Background: a servo motor's front bearing sits in a cast aluminium end bell, against a land at its front. Something must hold its outer ring from the rear.

- Bearing 6205: outer ring 52 mm across. Only this ring may be touched, and everything inside 45 mm diameter must stay clear.
- The ring's rear face stands 0.15 mm proud of four bosses with M3 threads, 7 mm deep, on a 58.5 mm circle at 45°.
- A 30 mm shaft collar turns in the middle and is fitted through the part later.
- Thrust: 500 N toward the rear, when a coupling is pushed onto the shaft.
- Room: radius 35 mm, and 4.5 mm behind the ring's face including any screw heads, because the windings begin there.
- 105 °C, dry, inside the motor. 12,000 a year.

A flat plate is enough, and at 12,000 a year one compound die can punch its holes and blank it in a single stroke. It is S355, 2 mm thick, zinc plated.

The bore is 46 mm. The plate covers the outer ring's edge, stays off the rest of the bearing, and lets the 30 mm collar through. The body is 62 mm across, with four ears of 5 mm radius round 3.4 mm screw holes. The ears reach radius 34.25 mm, inside the 35 mm allowed. With low M3 button heads the whole stack is under 4 mm high.

The 500 N thrust is 125 N per screw. Taken at the bore's edge, 6.25 mm from the screw, and across the 6.6 mm of steel beside the hole, it adds 125 × 6.25 / 4.4 = 178 MPa, half of what S355 yields at. Tightening over the proud ring bends the plate as well, so the 500 N must be proved by test. Because the ring stands proud, the plate always bears on it and not on the bosses first.

The part in build123d (millimetres):

```python
"""Bearing clamp. It presses the front bearing's outer ring onto the land, so that thrust either way ends in the end bell."""

from math import cos, radians, sin
from build123d import *

CLAMP_D, CLAMP_BORE, CLAMP_T, CLAMP_EAR_R = 62, 46, 2, 5
CLAMP_CIRCLE = 58.5
CLAMP_HOLE = 3.4


def polar(r, angle):
    return r * cos(radians(angle)), r * sin(radians(angle))


CLAMP_SCREWS = [polar(CLAMP_CIRCLE / 2, 45 + 90 * k) for k in range(4)]


def corners(sketch):
    """The vertices at which an outline kinks."""
    def kinks(vertex):
        spot = Vector(vertex)
        a, b = [edge % end for edge in sketch.edges() for end in (0, 1) if (edge @ end - spot).length < 1e-5]
        return abs(a.dot(b)) < 0.999
    return [vertex for vertex in sketch.vertices() if kinks(vertex)]


with BuildPart() as clamp:
    with BuildSketch() as outline:
        Circle(CLAMP_D / 2)
        with Locations(CLAMP_SCREWS):
            Circle(CLAMP_EAR_R)
        fillet(corners(outline), CLAMP_T)
        Circle(CLAMP_BORE / 2, mode=Mode.SUBTRACT)
        with Locations(CLAMP_SCREWS):
            Circle(CLAMP_HOLE / 2, mode=Mode.SUBTRACT)
    extrude(amount=CLAMP_T)

result = clamp.part
```
